An overhead bridge has two parallel rails, and this member ties them together at each end and keeps them square. The rails are aluminium profile, 70 mm wide and 130 mm high with a running chamber for trolleys, with inner faces 720 mm apart and an 8 mm T-slot in each inner face, 92 mm above the underside. At each corner an angle bracket joins rail and member with M8 screws, 32 and 60 mm from the corner at that same height. The rails' end caps lay lugs on the member's outer face, with M4 screws 8 mm from each end, 26 and 106 mm above the underside. One of the two members also carries a bolted plate on top that tows a hose festoon. A hand push of up to 50 N enters one rail and must reach the other. Indoors; 120 a year.

The load is only 50 N, so the joints decide the section. I cut the member from the rails' own 70 x 130 mm profile in 6063-T6. Its side slot then lies at 92 mm like theirs, and the brackets go on with plain M8 slot nuts, without machining. The top slot takes the tow plate wherever it is wanted. No second die is needed, and the running chamber simply stays empty.

The length is 720 mm, sawn square, because the end faces set the distance between the rails. Four M4 threads for the cap lugs go straight into the 4 mm outer wall, which gives more than five turns of thread. They are drilled in a jig, together with one 6 mm hole at mid-length. Anodising finishes it.

The part in CadQuery (millimetres):

```python
"""Cross member."""

import cadquery as cq

SLOT_W, SLOT_LIP, SLOT_ROOM, SLOT_DEPTH = 8.2, 4.5, 17, 12.5  # size 8 T-slot
RAIL_W = 70
RAIL_H = 130
RAIL_X = 395
RAIL_WALL = 4
RAIL_IN = RAIL_X - RAIL_W / 2
LIP, TRACK_H, TRACK_SLOT = 8, 58, 20  # running chamber
SIDE_SLOT_V, SCREW_PORT_V, SLOT_BOSS = 92, 108, 25
RAIL_LINES_V, RAIL_LINE_U, LINE_W = (12, 123), 22, 2.5
CAP_LUG_U = 43
CAP_LUGS_V = (26, 106)


def pair(half):
    return (-half, half)


def drill(body, places, d, depth):
    holes = cq.Workplane("YZ", origin=(-RAIL_W / 2, 0, 0)).pushPoints(places).circle(d / 2).extrude(depth)
    return body.cut(holes)


def mirrored(half):
    return half + [(-x, y) for x, y in reversed(half)]


T_SLOT = mirrored([(4.5, -SLOT_DEPTH), (SLOT_ROOM / 2, -8), (SLOT_ROOM / 2, -SLOT_LIP), (SLOT_W / 2, -SLOT_LIP), (SLOT_W / 2, 0)])


def bar(w, h, v):
    """A full-length bar standing on height v."""
    return cq.Workplane("XY", origin=(0, 0, v)).box(w, 2 * RAIL_IN, h, centered=(True, True, False))


def rail():
    """Running chamber below, T-slots on top and on the inner (+x) side."""
    inside, web = RAIL_W - 2 * RAIL_WALL, LIP + TRACK_H + RAIL_WALL
    deep = SLOT_DEPTH + RAIL_WALL
    boss = mirrored([(6.5, -deep), (SLOT_BOSS / 2, -9.5), (SLOT_BOSS / 2, 0)])
    body = (
        bar(RAIL_W, RAIL_H, 0).edges("|Y").fillet(3)
        .cut(bar(inside, TRACK_H, LIP).edges("|Y").fillet(2))
        .cut(bar(TRACK_SLOT, LIP, 0))
        .cut(bar(inside, RAIL_H - RAIL_WALL - web, web).edges("|Y").fillet(2))
    )
    for plane in (
        cq.Plane(origin=(0, 0, RAIL_H), xDir=(1, 0, 0), normal=(0, -1, 0)),
        cq.Plane(origin=(RAIL_W / 2, 0, SIDE_SLOT_V), xDir=(0, 0, -1), normal=(0, -1, 0)),
    ):
        body = body.union(cq.Workplane(plane).polyline(boss).close().extrude(RAIL_IN, both=True))
        body = body.cut(cq.Workplane(plane).polyline(T_SLOT).close().extrude(RAIL_IN, both=True))
    screw_port = (
        cq.Workplane("XZ", origin=(0, 0, SCREW_PORT_V))
        .circle(7).circle(2.5).extrude(RAIL_IN, both=True)
    )
    lines = (
        cq.Workplane("XZ")
        .pushPoints([(-RAIL_W / 2, v) for v in RAIL_LINES_V] + [(u, RAIL_H) for u in pair(RAIL_LINE_U)])
        .rect(LINE_W, LINE_W)
        .extrude(RAIL_IN, both=True)
    )
    return body.union(screw_port).cut(lines)


result = rail()
result = drill(result, [(0, TRACK_H)], 6, RAIL_WALL)
result = drill(result, [(y, v) for y in pair(RAIL_X - CAP_LUG_U) for v in CAP_LUGS_V], 4, RAIL_WALL)
```
